In a copper-brazed heat exchanger for water and refrigerant, 28 ribbed plates, 306 × 106 mm with corners of 24 mm and nested at a pitch of 2.4 mm, are closed by this 29th one, over which a flat cover of 304 × 104 mm lies 2.4 mm above its underside. From the middle, water at 0.5 MPa must pass on into the cover at (125, 25) and (-125, -25), while refrigerant at up to 2.6 MPa rises in 22 mm ports at (125, -25) and (-125, 25) and must end here. Fourteen of the plates below, 0.4 mm thick, come from a press die with removable port punches; 2,000 closing plates are required a year.

This plate differs from those fourteen only in what it lets through; the other fourteen are their mirror image. A die of its own would not pay, so it is pressed from 0.4 mm 316 sheet in the existing one, with the two refrigerant punches taken out.

The water ports are pierced at 22 mm. Each sits on a boss that rises to the cover and is brazed to it, so no water enters the gap above the plate.

The refrigerant ports stay closed. A flat sheet across a 22 mm port would see 0.75 × 2.6 × 11² / 0.4² = 1,470 MPa and bulge. So each has a small boss, 13 mm across its top, which rests on the cover and hands it the load. The die must have forms for these bosses that stay in when the punches come out. Their 20 mm feet lie within the 22 mm ports, so the other plates keep nothing of them.

Nineteen chevron ribs, 10 mm apart, and 37 dimples round the ports also rise 2 mm to the cover and prop the thin sheet. The flared skirt is 5 mm high and stands round the cover's edge.

CAD program (CadQuery, mm):

```python
"""Last plate. Its gas ports stay unpierced; their bosses bear on the cover."""

from math import atan2, degrees, radians, tan
import cadquery as cq

EVAPORATOR, PORT_SPAN, PORT_BORE = (306, 106, 24), (250, 50), 22
LEAF_T = 0.4
LEAF_PITCH = 2.4
LEAF_SKIRT = 5
CHEVRONS, CHEVRON_PITCH, CHEVRON_APEX, CHEVRON_FOOT, CHEVRON_CREST = 19, 10, 15, (3.9, 51.5), (1.1, 49)  # foot and crest: half width, reach from the middle
WATER_BOSS, GAS_BOSS, DIMPLE = (37, 30), (20, 13), (8, 3)  # diameters at foot and tip
DIMPLES = [  # they tie this plate to the cover round the ports; in the plates below they leave no flat wider than 8.5 to bear the refrigerant's pressure
    (-147, 21), (-146, 5), (-146, 30), (-145, -13), (-138, -44), (-138, 43), (-137, 8), (-130, 47), (-128, 3),
    (-120, 46), (-118, 4), (-113, -4), (-108, -41), (-108, 39), (-106, 16), (-105, 30), (-101, -26),
    (100, 33), (101, 24), (104, -33), (104, -18), (109, -11), (110, 7), (112, 45), (113, -46), (121, -4), (122, -46),
    (130, -3), (131, -47), (138, -8), (138, 1), (143, -38), (144, 38), (145, 13), (146, -21), (146, -4), (147, -30)]


def row(count, pitch):
    return [(k - (count - 1) / 2) * pitch for k in range(count)]


def chevron(half, reach):
    """The corners of a chevron's section."""
    tail = CHEVRON_APEX - reach * tan(radians(30))
    return [(CHEVRON_APEX + half, 0), (tail + half, reach), (tail - half, reach),
            (CHEVRON_APEX - half, 0), (tail - half, -reach), (tail + half, -reach)]


def tray(less, z):
    """The plate's flared block, drawn in by less and standing on z."""
    profile = cq.Sketch().rect(long - 2 * less, wide - 2 * less).vertices().fillet(corner - less)
    return (
        cq.Workplane("XY", origin=(0, 0, z))
        .placeSketch(profile)
        .extrude(LEAF_SKIRT, taper=flare)
        .faces("<Z").edges().fillet(3 * LEAF_T - z)
    )


def placed(shape, places):
    """A copy of the shape at each place."""
    return cq.Workplane("XY").pushPoints(places).eachpoint(lambda place: shape.moved(place))


WATER_PORTS = [(side * PORT_SPAN[0] / 2, side * PORT_SPAN[1] / 2) for side in (1, -1)]
GAS_PORTS = [(side * PORT_SPAN[0] / 2, -side * PORT_SPAN[1] / 2) for side in (1, -1)]

long, wide, corner = EVAPORATOR
rise, flare = LEAF_PITCH - LEAF_T, -degrees(atan2(LEAF_T, LEAF_PITCH))
inset = LEAF_T * (1 - LEAF_T / LEAF_PITCH)

rib = (
    cq.Workplane("XY")
    .polyline(chevron(*CHEVRON_FOOT)).close()
    .workplane(offset=rise)
    .polyline(chevron(*CHEVRON_CREST)).close()
    .loft(ruled=True)
)

reliefs = [placed(rib.val(), [(u, 0) for u in row(CHEVRONS, CHEVRON_PITCH)])]
for (foot, tip), places in ((WATER_BOSS, WATER_PORTS), (GAS_BOSS, GAS_PORTS), (DIMPLE, DIMPLES)):
    reliefs.append(placed(cq.Solid.makeCone(foot / 2, tip / 2, rise), places))

part = tray(0, 0).cut(tray(inset, LEAF_T))
for relief in reliefs:
    part = part.union(relief.translate((0, 0, LEAF_T)))
for relief in reliefs:
    part = part.cut(relief)

bores = cq.Workplane("XY").pushPoints(WATER_PORTS).circle(PORT_BORE / 2).extrude(LEAF_SKIRT)
result = part.cut(bores)
```
